A safety laser scanner hangs at the right rear corner of an outdoor farm robot, and needs a holder that also shields it from branches above, ahead and on its outer side. The scanner weighs 0.3 kg and measures 62 x 62 x 98 mm; its top lies 72 mm below the underside of the frame's corner rail, and its front face has two M4 threads, 44 mm apart and 88 mm below the rail. The rail, 50 mm wide, runs at 30° to the direction of travel, and its outer edge passes 116 mm inboard of the scanner's middle, measured 50 mm behind that front face; 10 mm further back the rail's outer edge ends in a mitre with the rear beam, which has the same section and lies level with it, and both have edges rounded at 10 mm; the view to the rear must stay open, the holder may reach no lower than 115 mm below the rail, and 20 are needed a year.

The scanner hangs clear of the rail, so the holder has to reach out from under it. I make it from one 4 mm sheet of S355, laser-cut and folded, and weld it to the rail so that it is coated with the frame.

The top plate has a tail that runs inboard; its last 35 mm or so lie under the rail and the rear beam, across their mitre, whose weld is ground flush there first. Past the rounded edges about 25 mm touch, and there the tail is welded. Two flanges fold down from the plate. The front one takes the scanner on two 4.5 mm holes and meets branches first as the robot drives forward. The outer one stands 5 mm from the scanner's side.

Both flanges end 107 mm below the rail. They cover only the top 35 mm of the scanner, and the rear and inner sides have no flange at all, so the view stays open. The front flange widens inboard below the tail, past the scanner's edge.

The model, in CadQuery:

```python
"""Right scanner hood, drawn upside down: z runs down from the rail's underside, x outward from the scanner's middle, y back from the front flange's outer face. The scanner's front face lies at y = 4."""

import cadquery as cq

SCANNER_T = 4
CLEAR = {3: 3.4, 4: 4.5, 5: 5.5, 6: 6.6, 8: 9, 10: 11, 12: 13.5, 16: 17.5}  # ISO 273 medium

SCANNER_SCREWS = [(k * 22, 88) for k in (-1, 1)]  # from the scanner's axis, and down from the rail

t = SCANNER_T

plate = (
    cq.Workplane("XY")
    .polyline([(-150, 40), (-90, 40), (-70, 2 * t), (32, 2 * t), (32, 75), (-30, 75), (-150, 60)])
    .close()
    .extrude(t)
)

front_bend = (
    cq.Workplane("XZ", origin=(0, 2 * t, 0))
    .moveTo(-45, 0)
    .rect(74, t, centered=False)
    .revolve(90, (29, 2 * t), (-45, 2 * t))
)
front = (
    cq.Workplane("XZ")
    .polyline([(29, 2 * t), (-45, 2 * t), (-71, 2 * t + 50), (-71, 2 * t + 99), (34, 2 * t + 99), (34, 2 * t + 6)])
    .close()
    .extrude(-t)
    .edges("|Y")
    .edges(">Z")
    .fillet(3)
)

side_bend = (
    cq.Workplane("YZ", origin=(32, 0, 0))
    .moveTo(3 * t, 0)
    .rect(75 - 3 * t, t, centered=False)
    .revolve(90, (75, 2 * t), (3 * t, 2 * t))
)
side = cq.Workplane("XY", origin=(32 + t, 3 * t, 2 * t)).box(t, 75 - 3 * t, 99, centered=False)

screw_holes = cq.Workplane("XZ").pushPoints(SCANNER_SCREWS).circle(CLEAR[4] / 2).extrude(-t)

result = plate.union(front_bend).union(front).union(side_bend).union(side).cut(screw_holes)
```
